Design the pin that joins a plastic crank gear to the connecting rod in a flapping-wing aircraft; 10 are needed a year.

The datum is the front face of the gear's crank boss. Behind it is a 2.0 mm hole through acetal, 7.45 mm deep and open at the back, where another gear runs 0.4 mm away. Nothing may stick out there. Ahead of the datum the acetal rod occupies 0.55 to 3.05 mm; its bore is 2.0 mm and it must swing freely and come off for repair. The nose plate stands 7.9 mm ahead.

The rod's force is up to 28 N, centred 1.8 mm ahead, and changes direction 30 times a second, twice in each wing beat. The pin must not turn or creep in the gear.

The steel itself is strong enough: 28 N × 1.3 mm on a 1.95 mm journal is about 50 MPa. The bending still grows behind the collar and, with the seat chosen below, peaks 1.6 mm inside the gear at about 71 N mm, or 100 MPa on a 1.95 mm core under the knurl. 303 stainless yields above 190 MPa, but the bending reverses in each wing beat, so fatigue decides: smooth 303 bears about 240 MPa reversed, and if the knurl costs half of that, 120 MPa is left. Turned 303 is enough. The acetal hole is the weaker side, because the offset force tries to lever the pin out of line.

I therefore make the seat 7.25 mm long, nearly the whole hole, which keeps the peak pressure near 10 MPa. It ends 0.2 mm short of the gear's back. The seat is knurled to 2.07 mm for a 0.07 mm press.

A 4 mm collar, 0.5 mm thick, stops against the boss, spreads the load and spaces the rod off the gear. The journal gives the rod 0.05 mm of play. A groove for a standard E-clip leaves 2.6 mm for the 2.5 mm rod, so the rod can be removed without disturbing the press fit.

The model, in CadQuery:

```python
"""Crank pin. Its collar bears on the crank gear's boss at z = 0; its seat is knurled."""

import cadquery as cq

BORE = 2  # reamed bores and milled slots that run, lightly greased, on a journal
RUNNING_PLAY = 0.05
JOURNAL = BORE - RUNNING_PLAY
END_PLAY = 0.1
PRESS = 0.07  # on the diameter: a knurled metal seat in acetal
LEAD_IN = 0.3
EDGE_BREAK = 0.15  # also the fall of a seat's lead-in
CLIP_GROOVE_D = 1.5
CLIP_GROOVE_W, CLIP_LAND = 0.45, 1.1
HUB_L = 7  # of the compound gear
CRANK_GEAR_W = 3
FRONT_T = 1
FRONT_BAY = 18.9
MIDDLE_X = FRONT_T + FRONT_BAY
PIVOT_L = 12.2
AXLE_FLANGE_T = 0.5
HUB_BACK = MIDDLE_X - AXLE_FLANGE_T - END_PLAY / 2  # of both gears
GEAR_X = HUB_BACK - HUB_L  # front of the compound gear
ROD_T = 2.5
ROOT_X = FRONT_T + PIVOT_L / 2  # middle of the roots, the spars and the connecting rod
ROD_X = ROOT_X - ROD_T / 2
COLLAR_D, COLLAR_T, CRANK_SEAT_D = 4, 0.5, 2
CRANK_BOSS_X = ROD_X + ROD_T + END_PLAY / 2 + COLLAR_T
CRANK_FACE_X = GEAR_X + 1


def half_section(points):
    """A turned piece's half section from (diameter, z) points, to revolve about z."""
    return cq.Workplane("XZ").polyline([(d / 2, z) for d, z in points]).close()


def clipped_end(z, d=JOURNAL):
    """Section points of a journal's lower end, whose E-clip bears at z."""
    groove = z - CLIP_GROOVE_W
    end = groove - CLIP_LAND
    return [(0, end), (d - 2 * LEAD_IN, end), (d, end + LEAD_IN), (d, groove), (CLIP_GROOVE_D, groove), (CLIP_GROOVE_D, z), (d, z)]


CRANK_GEAR_FRONT = CRANK_FACE_X - CRANK_BOSS_X
CRANK_GEAR_BACK = CRANK_GEAR_FRONT + CRANK_GEAR_W
CRANK_CLIP_Z = -COLLAR_T - ROD_T - END_PLAY
CRANK_SPIGOT_L = CRANK_GEAR_BACK - 2 * END_PLAY

seat = CRANK_SEAT_D + PRESS
pin = half_section([*clipped_end(CRANK_CLIP_Z), (JOURNAL, -COLLAR_T), (COLLAR_D, -COLLAR_T), (COLLAR_D, 0), (seat, 0),
                    (seat, CRANK_SPIGOT_L - LEAD_IN), (seat - 2 * EDGE_BREAK, CRANK_SPIGOT_L),
                    (0, CRANK_SPIGOT_L)]).revolve(360, (0, 0, 0), (0, 1, 0))

result = pin
```
